Two circuit boards and the main cable loom need a carrier across the back of the robot's chest. It bolts to the rear faces of two uprights, each 14 mm wide, with their middles 151 mm apart. Each has two M4 threads, 56 mm apart in height. Datum is the middle of those four threads.

The boards are 64 x 88 mm, upright, with their middles 34 mm to each side. They face forward into the chest, between the uprights, on self-clinching M3 standoffs that need 4.2 mm holes. A board's holes lie 4 mm in from its edges. The loom is 16 mm thick and runs up the centre line behind the carrier. Its clip has an M5 screw 14.5 mm to one side and 52 mm above the datum.

The carrier may be as wide as the chest, 165 mm. Light load, indoors. Two a year.

The standoffs choose the material: they clinch by pressing into the sheet, so it must be softer than they are. 5052 sheet, 2 mm thick, suits them and is stiff enough for two light boards.

The plate is 165 mm wide, flush with the outside of the uprights, and 96 mm high. That leaves 4 mm above and below the boards, and puts the clinch holes 8 mm from the edge, where the sheet won't bulge. The boards clear each other by 4 mm and the uprights by 2.5 mm.

The loom's clip sits above the plate's top edge. Instead of making the whole plate taller, I let a tab rise 12 mm there, with a 5.5 mm hole for the clip's screw and a nut behind it.

Everything lies in one plane, so the piece is laser-cut and needs no bend. The standoff holes are drilled in a jig to hold their size.

The part in CadQuery (millimetres):

```python
"""Back plate."""

import cadquery as cq

CLEAR = {2: 2.4, 3: 3.4, 4: 4.5, 5: 5.5, 6: 6.6}  # clearance holes
CLINCH_D = 4.2
CLIP_SCREW = {8: 11.5, 16: 14.5}
BOARD_EDGE = 4
CAGE_W = 165
BAR = 14
CAGE_X = (CAGE_W - BAR) / 2
BACK_PLATE, BACK_Z, BACK_SCREW, SERVO_BOARD, SERVO_BOARD_X = (96, 2), 1066, 28, (64, 88), 34
LOOM_CLIP = 16
LOOM_CLIP_Z = 1118


def pair(half, middle=0.0):
    return middle - half, middle + half


def board_holes(size, at=(0, 0)):
    return [(x, y) for x in pair(size[0] / 2 - BOARD_EDGE, at[0]) for y in pair(size[1] / 2 - BOARD_EDGE, at[1])]


tab = (
    cq.Workplane("XZ", origin=(-8, 0, 0))
    .box(CLIP_SCREW[LOOM_CLIP] + 16, LOOM_CLIP_Z - BACK_Z + 8, BACK_PLATE[1], centered=(False, False, True))
    .edges("|Y")
    .fillet(3)
)
back = cq.Workplane("XZ").box(CAGE_W, BACK_PLATE[0], BACK_PLATE[1]).edges("|Y").fillet(3).union(tab)

front = cq.Workplane("XZ", origin=(0, -BACK_PLATE[1] / 2, 0))
back = (
    back.copyWorkplane(front)
    .pushPoints([(CLIP_SCREW[LOOM_CLIP], LOOM_CLIP_Z - BACK_Z)])
    .hole(CLEAR[5])
    .copyWorkplane(front)
    .rarray(2 * CAGE_X, 2 * BACK_SCREW, 2, 2)
    .hole(CLEAR[4])
    .copyWorkplane(front)
    .pushPoints([p for x in pair(SERVO_BOARD_X) for p in board_holes(SERVO_BOARD, (x, 0))])
    .hole(CLINCH_D)
)

result = back
```
